Meat is pressed through this part and sheared off on its inner face by a turning knife. It should give strands of 5 to 8 mm.

All sizes are from the centre:
- A pin of 8 mm diameter turns in the middle and is centred by this part.
- The knife's edges sweep from 10.2 to 27.7 mm radius, pressed flat against the inner face.
- The barrel's mouth has 31.2 mm radius. Two opposite keys, 4 mm wide with chamfered edges, reach in to 29.2 mm radius and must stop the part from turning.
- A nut presses the outer face from 27 to 28.8 mm radius and is open inside that.

Allow for 400 N of meat thrust. The part is taken out and washed after every use and must stay sharp for years. We make 100,000 grinders a year, with one in each.

The hole edges are half of the cutting pair, so they must be hard, rust-resistant and flat. That leads to 420 stainless, pierced and blanked from strip, then hardened and ground on both faces.

The disc is 62 mm across, 0.2 mm a side inside the mouth, and 2.3 mm thick. As a solid disc, 400 N would stress it to 3 × 3.3 × 400 / (8π × 2.3²) = 30 MPa; the holes raise that, but hardened steel has plenty in hand.

There are 21 holes of 6.5 mm, 7 on a 13.5 mm radius and 14 on 23.5 mm. The outermost edges lie at 26.75 mm radius, so the knife sweeps every hole and the nut covers none. The webs are at least 3.5 mm, about 1.5 thicknesses, which suits piercing.

The centre hole is 8.2 mm. Two notches, 4.4 mm wide with rounded corners, slide on the keys.

The model, in CadQuery:

```python
"""Plate."""

import cadquery as cq

PLAY = 0.2  # a side at the keys, but across the whole diameter at the pin
KEY_W = 4
KEY_R = 29.2
PIN_D = 8
PLATE_D, PLATE_T, HOLE_D = 62, 2.3, 6.5  # the diameter of a size 8 mincer plate
HOLE_RINGS = [(13.5, 7, 90), (23.5, 14, 0)]  # radius, count, first angle

notch_y = KEY_R - PLAY + 5 / 2
notches = (
    cq.Workplane("XY")
    .pushPoints([(0, notch_y), (0, -notch_y)])
    .rect(KEY_W + 2 * PLAY, 5)
    .extrude(PLATE_T)
)

plate = (
    cq.Workplane("XY")
    .circle(PLATE_D / 2)
    .extrude(PLATE_T)
    .cut(notches)
    .edges("|Z")
    .filter(lambda e: abs(e.Center().x) < KEY_W)
    .fillet(0.6)
    .faces(">Z")
    .workplane(origin=(0, 0, 0))
    .hole(PIN_D + PLAY)
)

for radius, count, first in HOLE_RINGS:
    plate = (
        plate.faces(">Z")
        .workplane(origin=(0, 0, 0))
        .polarArray(radius, first, 360, count)
        .hole(HOLE_D)
    )

result = plate
```
